Design the KF50 port for a high-vacuum tee; with three on each tee, we need 6,000 a year. To ISO 2861, it has a 75 mm outside diameter, a 3 mm rim with a 15° back for the clamp, and a recess 52.2 mm across and 2.5 mm deep in the sealing face. A centring ring with a 52 mm lip enters the recess, and its O-ring seals on the face around it, held in by an overpressure ring whenever there is pressure inside. Behind the port comes a 304 stainless steel tube of 53 mm outside diameter and 1.5 mm wall, permanently joined and cut to suit, so the port may be up to 20 mm long. A hand-tight clamp squeezes it with roughly 4 kN. It also sees 3.4 bar gauge inside, a 150 °C bake, dry gas, and 250 N sideways up to 140 mm from its face. No gap may trap gas.

A socket for the tube would leave a crevice, and its weld would sit where the clamp's twist bends the wall. This flange therefore has a neck of the tube's own section, 53 × 1.5 mm, for a butt weld fused right through.

At 12 mm overall, the weld is 9.5 mm from the recess floor, which keeps heat away from the fitted surfaces. A 1.5 mm radius eases the root between cone and neck. Side load at the weld adds 250 × 128 / 3,039 mm³ = 10.5 MPa; the clamp's twist adds more and needs testing.

The ring is CNC turned from 304 hollow bar. The neck, cone and bore come first. The straight 4.9 mm of neck is then gripped to cut face and recess in one chucking, so they run true. A 0.4 mm chamfer leads the centring ring in, and 0.2 mm breaks take the sharpness off the rim and the bore's inner edge.

CAD program (CadQuery, mm):

```python
"""Flange. Weld-neck flange about Z, with its sealing face on z = 0."""

from math import radians, tan
import cadquery as cq

TUBE_D = 53
WALL = 1.5
BORE_D = TUBE_D - 2 * WALL
FLANGE_D = 75
RIM_T = 3
BACK_ANGLE = 15
RECESS_D = 52.2
RECESS_DEPTH = 2.5
LEAD_IN = 0.4
EDGE_BREAK = 0.2
NECK_R = 1.5  # blends the back into the weld neck
FLANGE_L = 12  # the neck keeps the weld clear of the recess and away from the worst of the clamp's twist
BACK_RISE = (FLANGE_D - TUBE_D) / 2 * tan(radians(BACK_ANGLE))


def circles(body, diameter):
    """The round edges of one diameter, lowest first."""
    edges = body.edges("%CIRCLE")
    return edges.filter(lambda edge: abs(2 * edge.radius() - diameter) < 0.01).sort(
        lambda edge: edge.Center().z
    )


flange = (
    cq.Workplane("XZ")
    .polyline([
        (RECESS_D / 2, 0), (FLANGE_D / 2, 0),
        (FLANGE_D / 2, RIM_T), (TUBE_D / 2, RIM_T + BACK_RISE),
        (TUBE_D / 2, FLANGE_L), (BORE_D / 2, FLANGE_L),
        (BORE_D / 2, RECESS_DEPTH), (RECESS_D / 2, RECESS_DEPTH),
    ])
    .close()
    .revolve(360, (0, 0, 0), (0, 1, 0))
)
flange = circles(flange, TUBE_D)[0].fillet(NECK_R)
flange = circles(flange, RECESS_D)[0].chamfer(LEAD_IN)
flange = circles(flange, FLANGE_D).chamfer(EDGE_BREAK)
flange = circles(flange, BORE_D)[0].chamfer(EDGE_BREAK)

result = flange
```
